Held by an M20 hexagon screw, this part keeps a chain sprocket on the end of a hoist's output shaft, 60 mm in diameter. The sprocket's end face stands 2 mm beyond the shaft; its bore opens to 62 mm at the mouth, and its keyway reaches 34.3 mm from the axis. The screw is secured with thread lock and tightened to 40 N m, which pulls with about 10 kN, the chain adds hardly any axial force, and a fixed guard 26 mm from the sprocket's face must clear washer and screw head as they turn. We need 40 a year.

The washer has to bridge the open bore and press on the sprocket alone. A diameter of 75 mm gives a ring 6.5 mm wide outside the bore's chamfer and covers the keyway's end, whose corners lie at a radius of about 35.5 mm.

Between the screw head and that ring it bends like a plate. Across its middle the moment is about 10,000 x (34 - 13) / π = 67 N m, and the section 53 x 8² / 6 = 565 mm³, so 8 mm of thickness sees about 120 MPa. That is half of S235's yield, so mild steel is enough at this torque. With a screw head of 12.5 mm the stack is 20.5 mm high and clears the guard by 5.5 mm.

It is turned from bar, with a 22 mm clearance hole for the screw. The outer edge gets a 1 mm chamfer.

CAD program (build123d, mm):

```python
"""Sprocket washer."""

from typing import NamedTuple
from build123d import *

UP = (Align.CENTER, Align.CENTER, Align.MIN)
EDGE = 1


class Shaft(NamedTuple):
    """A gearbox's output shaft, with its DIN 6885 key, its end washer, and the last wheel inside the case."""
    d: float
    length: float
    screw: int
    key: tuple  # width, height, length
    seat: float  # depth of the keyway in the shaft
    washer: tuple  # diameter, thickness
    inside: float
    wheel: tuple  # diameter, width

    @property
    def keyway_top(self):
        return self.d / 2 - self.seat + self.key[1] + 0.3


HOIST_SHAFT = Shaft(60, 88, 20, (18, 11, 70), 7, (75, 8), 150, (190, 50))
CLEARANCE = {4: 4.5, 5: 5.5, 6: 6.6, 8: 9, 10: 11, 12: 13.5, 16: 17.5, 20: 22}  # ISO 273 medium
shaft = HOIST_SHAFT

d, t = shaft.washer
with BuildPart() as washer:
    Cylinder(d / 2, t, align=UP)
    chamfer(washer.edges().group_by(Axis.Z)[-1], EDGE)
    Hole(CLEARANCE[shaft.screw] / 2)

result = washer.part
```
